- Gives a soft orange glow at the inner top edge of a robot's left thigh.
- Positions in mm: x outward from the leg's axis, z from the floor, front -y. The thigh is two half shells that meet at y = 0.
- Front shell: a boss along y at (-14.4, 55.3), 4.2 across at the parting and 4.3 at 4 in front of it. A shoulder 1.2 wide runs from it toward +x, at y = -4.2. A rib stands beside it, with its face at x = -10.6. On the other side is the thigh's skin: at y = -4.1 its inner face runs from about x = -18.0 at z = 55.3 to -17.4 at z = 58.8, where the rim ends it.
- Rear shell: closes the space at y = 0.
- The thigh's rim there climbs from (-19.3, 57.8) to (-10.3, 64.2); the glow must show above it.
- Light: a 3 mm orange LED in the pelvis, its tip at x = -20.8, z = 69, y = 0.
- No load but handling. It must not fall out or turn.
- 3,000 a year.

The thigh already has a boss in the right place, so the lens is simply threaded on it. A 4.45 mm hole clears the boss along its whole taper. At 4 mm thick, the lens has 0.1 mm to spare on each side between the front shell's shoulder and the rear shell. Closing the thigh traps it, with no glue and no screw.

Its straight side runs at x = -10.9, 0.3 mm from the rib, which keeps its top from turning outward about the boss. The thigh's skin, on the other side, keeps it from turning inward. The side toward the skin runs from x = -17.7 at z = 55.3 to x = -17.1 at z = 61.2, so the lens's front edge clears the skin by about 0.1 mm just under the rim. With that side 0.2 mm further out, the edge would overlap the skin there by about 0.1 mm.

The upper edge slopes as the thigh's rim does and stands about 2 mm above it. It faces up and inward, toward the LED, and collects the light there. The lamp's own axis passes above the lens, so the glow is faint; its brightness has to be tried.

Tinted polycarbonate is clear enough to carry the light and tough enough for an exposed edge. It is injection moulded, drawn along y, and a pin in the tool forms the hole.

The part in CadQuery (millimetres):

```python
"""Left hip lens."""

import math
import cadquery as cq

DRAFT = 0.6  # degrees, on ribs, bosses and rims
FIT = 0.1  # a side, round what lies in a pocket
BOSS_D = 4.2
THIGH_SCREWS = [(-14.4, 55.3), (12.2, 58.5)]
LENS, LENS_T = [(-10.9, 55.3), (-10.9, 65), (-12.6, 65), (-17.1, 61.2), (-17.7, 55.3)], 4.0
LENS_R = 0.6  # on the three upper corners


def slope(degrees):
    return math.tan(math.radians(degrees))


def grown(points, by):
    """A closed run of points, each moved outward."""
    run = [cq.Vector(*p) for p in points]
    hand = math.copysign(1, sum(a.cross(b).z for a, b in zip(run, run[1:] + run[:1])))
    out = []
    for a, b, c in zip(run[-1:] + run[:-1], run, run[1:] + run[:1]):
        m, n = (cq.Vector(d.y, -d.x).normalized() * hand for d in (b - a, c - b))
        out.append(b + (m + n) * (by / (1 + m.dot(n))))
    return out


def contour(y, grow=0.0):
    """The lens's outline at depth y: straight sides, and a spline round the screw boss."""
    x, z = THIGH_SCREWS[0]
    points = grown([*LENS, (x - 2.5, z - 2.5), (x, z - 3.5), (x + 2.5, z - 2.5)], grow)
    corners = len(LENS)
    wire = (
        cq.Workplane("XZ", origin=(0, y, 0))
        .polyline(points[:corners])
        .spline(points[corners - 1:] + points[:1])
        .wire()
        .val()
    )
    face = cq.Face.makeFromWires(wire)
    return face.fillet2D(LENS_R, [v for v in face.Vertices() if v.Z > 60]).outerWire()


def make_left_hip_lens():
    """Threaded on the thigh's front screw boss; the lamp in the pelvis shines on it."""
    ends = [contour(-FIT), contour(-FIT - LENS_T, -slope(DRAFT) * LENS_T)]
    lens = cq.Workplane(obj=cq.Solid.makeLoft(ends, True))
    boss = cq.Workplane("XZ").moveTo(*THIGH_SCREWS[0]).circle((BOSS_D + 0.25) / 2).extrude(5)
    return lens.cut(boss)


result = make_left_hip_lens()
```
